The roof of a nest box lifts off, and two pins keep it on, one at each of two opposite corners. Design the pin. Along its axis from the gable's outer face it passes 13.1 mm of pine, in a guide hole 3 mm wide for the first 3 mm and 2.2 mm beyond, then a 0.5 mm gap, then enters a 3 mm bore 10 mm deep, whose first millimetre is a funnel 5 mm wide. A rubber plug in the gable, 5 mm wide and centred 6.5 mm in from the outer face, rubs on its side.

An upward pull on the roof puts up to 60 N across the pin at the gap. The owner draws it back 12 mm by hand, and it must then be free of the bore but still held in the gable. The building's wall is 25 mm behind the gable. It gets wet. 20,000 a year.

The guide hole calls for 2 mm wire. I choose stainless 304, because rust would seize the pin in wet pine. In shear it sees 60 / 3.14 = 19 MPa. Across the gap and funnel, a 1.5 mm lever, bending adds about 115 MPa, which the wire can take.

The shank is 24 mm long, so with the tip at the bottom of the bore the eye begins just outside the gable. Drawn back 12 mm, the tip is 1.5 mm inside the gable and the plug still holds the shank. A 0.5 mm chamfer narrows the tip to 1 mm, so the funnel catches it up to 2 mm off line.

For the pull I bend an eye, 3 mm inside and 7 mm outside, with a short reverse bend that sets it in line with the shank. Drawn back, it ends about 20 mm out, short of the wall. A wire bender makes it in one run, with no joint.

The part in CadQuery (millimetres):

```python
"""Lock pin. Its tip is at z = 0, and the shank rises along z to the eye."""

import math

import cadquery as cq

LOCK_D = 2
LOCK_SHANK = 24
LOCK_CHAMFER = 0.5
EYE_R, EYE_NECK, EYE_SWEEP = 2.5, 60, 280


def polar(centre, angle):
    """Point on the eye radius about centre, at an angle in degrees."""
    a = math.radians(angle)
    return (centre[0] + EYE_R * math.cos(a), centre[1] + EYE_R * math.sin(a))


neck_centre = (EYE_R, LOCK_SHANK)
neck_end = polar(neck_centre, 180 - EYE_NECK)
# The eye curves the other way, so its centre lies opposite the neck's
eye_centre = (2 * neck_end[0] - neck_centre[0], 2 * neck_end[1] - neck_centre[1])

path = (
    cq.Workplane("XZ")
    .lineTo(0, LOCK_SHANK)
    .threePointArc(polar(neck_centre, 180 - EYE_NECK / 2), neck_end)
    .threePointArc(
        polar(eye_centre, -EYE_NECK + EYE_SWEEP / 2),
        polar(eye_centre, -EYE_NECK + EYE_SWEEP),
    )
)

result = (
    cq.Workplane("XY")
    .circle(LOCK_D / 2)
    .sweep(path)
    .faces("<Z")
    .edges()
    .chamfer(LOCK_CHAMFER)
)
```
